A fused switch should carry its own set of spare fuses, ready at the place where they are changed. The rack for them sits on the inside of the steel fuse door and swings out with it.

- It holds three fuses upright. Each weighs 4.8 kg and is 403 mm long, with ferrules of 76.2 mm diameter and 76 mm length.
- Each end face has a boss, 12.7 mm across and 2 mm high: a filling plug at one end and the blown-fuse indicator at the other. Neither may bear the weight.
- Fuses go in and out by hand, without tools, with the door open.
- Room, from the middle of the door's inner face: 190 mm to either side and 250 mm deep. The fuses may stand anywhere between 400 and 1,100 mm above ground.
- The fuses must stay in place when the door is swung.
- The cabinet stands outdoors; the rack is behind two doors.
- 300 a year.

Three heavy cylinders have to stand on their ends without resting on their bosses. One sheet of 1.9 mm steel, folded into two shelves and a back, does it. The rack is 300 mm wide and 110 mm deep, and the back is welded to the door.

The lower shelf has 16 mm holes. The 12.7 mm boss drops in, and the flat face of the ferrule carries the weight. The upper shelf, 260 mm higher, has 80 mm holes that let the 76.2 mm ferrule through and keep the fuse from tipping when the door swings. About 145 mm of fuse stands above it to grip.

At a pitch of 100 mm, 20 mm of sheet remains between the large holes.

Three fuses weigh 141 N and stand 55 mm from the back. At the root of the lower shelf that gives 141 x 55 / (300 x 1.9² / 6) = 43 MPa. A 20 mm upturned lip stiffens its front edge.

The part in build123d (millimetres):

```python
"""Fuse rack. Welded inside the fuse door. A spare fuse stands in each upper hole, with its boss in the lower one.

The origin lies on the door's inner face, midway across it; z = 0 is the underside of the lower shelf, 600 above ground.
The rack reaches from the door toward -y.
"""

from itertools import pairwise
from build123d import *

LEAF = 0.76
THIN = 1.52
STRIP = 1.9
SHEET = 3.04
PLATE = 4.76
BAR = 6.35
BEND_R = {LEAF: 1.6, THIN: 1.6, STRIP: 2, SHEET: 3.2, PLATE: 5, BAR: 8}
RACK_H = 260
RACK_DEEP = 110
RACK_LIP = 20
RACK_PITCH = 100
RACK_HOLES = (16, 80)
PITCH = 200
POLES = (-PITCH, 0, PITCH)
PX = (1, 0, 0)


def spaced(count, pitch):
    return [pitch * (k - (count - 1) / 2) for k in range(count)]


def at_x(x):
    return Plane.YZ.offset(x)


def at_z(z):
    return Plane.XY.offset(z)


def folded(plane, points, t, radii=None):
    """Section of a folded sheet. The points follow one face; the metal lies to their left."""
    face = [Vector(p) for p in points]
    ways = [(b - a).normalized() for a, b in pairwise(face)]
    lefts = [Vector(-w.Y, w.X) for w in ways]
    back = [p + (m + n) * (t / (1 + m.dot(n))) for p, m, n in zip(face, lefts[:1] + lefts, lefts + lefts[-1:])]
    bends = list(zip(radii or [BEND_R[t]] * len(ways), (a.cross(b).Z > 0 for a, b in pairwise(ways))))
    with BuildSketch(plane) as sketch:
        with BuildLine():
            FilletPolyline(face, radius=[r + t if outer else r for r, outer in bends])
            FilletPolyline(back, radius=[r if outer else r + t for r, outer in bends])
            Line(face[0], back[0])
            Line(face[-1], back[-1])
        make_face()
    return sketch.sketch


def discs(plane, d, points=((0, 0),)):
    with BuildSketch(plane) as sketch:
        with Locations(*points):
            Circle(d / 2)
    return sketch.sketch


def cut(sketch, depth=20):
    extrude(sketch, depth, both=True, mode=Mode.SUBTRACT)


def holes(plane, d, points=((0, 0),), depth=20):
    cut(discs(plane, d, points), depth)


width, places = len(POLES) * RACK_PITCH, [(x, -RACK_DEEP / 2) for x in spaced(len(POLES), RACK_PITCH)]
with BuildPart() as part:
    extrude(folded(at_x(-width / 2), [(-RACK_DEEP, RACK_LIP), (-RACK_DEEP, 0), (0, 0), (0, RACK_H), (-RACK_DEEP, RACK_H)], STRIP), width, PX)
    for z, d in zip((0, RACK_H), RACK_HOLES):
        holes(at_z(z), d, places)

result = part.part
```
